Inside a thin swinging arm, a small motor drives a sweeping brush through a row of three spur gears. Design the middle one.

- It turns on a fixed 2 mm steel pin.
- The motor's pinion has 18 teeth and sits 19.2 mm from the pin; the brush's gear has 20 teeth and sits 20 mm from it. Both are module 0.8, 20° pressure angle, without profile shift, and 4 mm wide. Seen from the pin they lie 150° apart.
- Two bosses, 5 mm in diameter, face each other round the pin, 4.4 mm apart.
- The brush's gear needs up to 0.1 N m, in either direction, at 180 rpm.
- No grease can be renewed in service, and some dust gets in.
- Quantity: 200,000 a year.

Both centre distances ask for the same gear: 20 / 0.4 − 20 = 30 teeth, and 19.2 / 0.4 − 18 = 30. That gives a tip diameter of 25.6 mm. Acetal runs dry on a steel pin and moulds accurately, so one shot makes gear and bearing.

At 0.1 N m the brush's gear, with its 8 mm pitch radius, loads a tooth with 12.5 N. Over a 4 mm face that is 12.5 / (4 × 0.8 × 0.36) = 11 MPa at the root, low for acetal. An idler feels both meshes on its pin, here up to about 27 N, or about 3 MPa over the 4 mm long bore.

The gear is 4 mm wide, so 0.4 mm is left between the bosses. The bore is 2.2 mm for a free fit. One side is recessed down to a 1.8 mm web, between a 6 mm hub and a rim of about the same thickness as the web. Even walls shrink evenly and keep the teeth round. The teeth are thinned slightly for backlash.

The part in CadQuery (millimetres):

```python
"""Idler."""

import math
import cadquery as cq

DRAFT = 2  # degrees
PLAY = 0.2  # running fit of moulded pieces
BACKLASH = 0.2  # modules
PIN = 2

MODULE = 0.8
PINION_W = 4
IDLER = 30
HUB = 6
WEB = 1.8


def polar(radius, angle):
    return (radius * math.cos(math.radians(angle)), radius * math.sin(math.radians(angle)))


def teeth(module, count):
    """Involute teeth, 20 deg, one of them along +x."""
    pitch, pressure = module * count / 2, math.radians(20)
    base, tip, root = pitch * math.cos(pressure), pitch + module, pitch - module * 1.25

    def involute(r):
        a = math.acos(min(base / r, 1))
        return math.tan(a) - a

    def half(r):
        thickness = module * (math.pi / 2 - BACKLASH / 2)
        return math.degrees(thickness / (2 * pitch) + involute(pitch) - involute(r))

    mid = (2 * base + tip) / 3
    outline = cq.Workplane("XY").moveTo(*polar(root, half(base) - 360 / count))
    for k in range(count):
        middle = 360 * k / count
        outline = (
            outline.lineTo(*polar(root, middle - half(base)))
            .lineTo(*polar(base, middle - half(base)))
            .threePointArc(polar(mid, middle - half(mid)), polar(tip, middle - half(tip)))
            .lineTo(*polar(tip, middle + half(tip)))
            .threePointArc(polar(mid, middle + half(mid)), polar(base, middle + half(base)))
            .lineTo(*polar(root, middle + half(base)))
        )
    return outline.close()


# A moulded gear: a toothed rim on a thinner web
rim = MODULE * (IDLER - 7) / 2
slope = (PINION_W - WEB) * math.tan(math.radians(DRAFT))
recess = (
    cq.Workplane("XZ")
    .polyline([
        (HUB / 2, PINION_W),
        (rim, PINION_W),
        (rim - slope, WEB),
        (HUB / 2 + slope, WEB),
    ])
    .close()
    .revolve(360, (0, 0, 0), (0, 1, 0))
)

result = (
    teeth(MODULE, IDLER)
    .extrude(PINION_W)
    .cut(recess)
    .faces(">Z")
    .workplane(origin=(0, 0, PINION_W))
    .hole(PIN + PLAY)
)
```
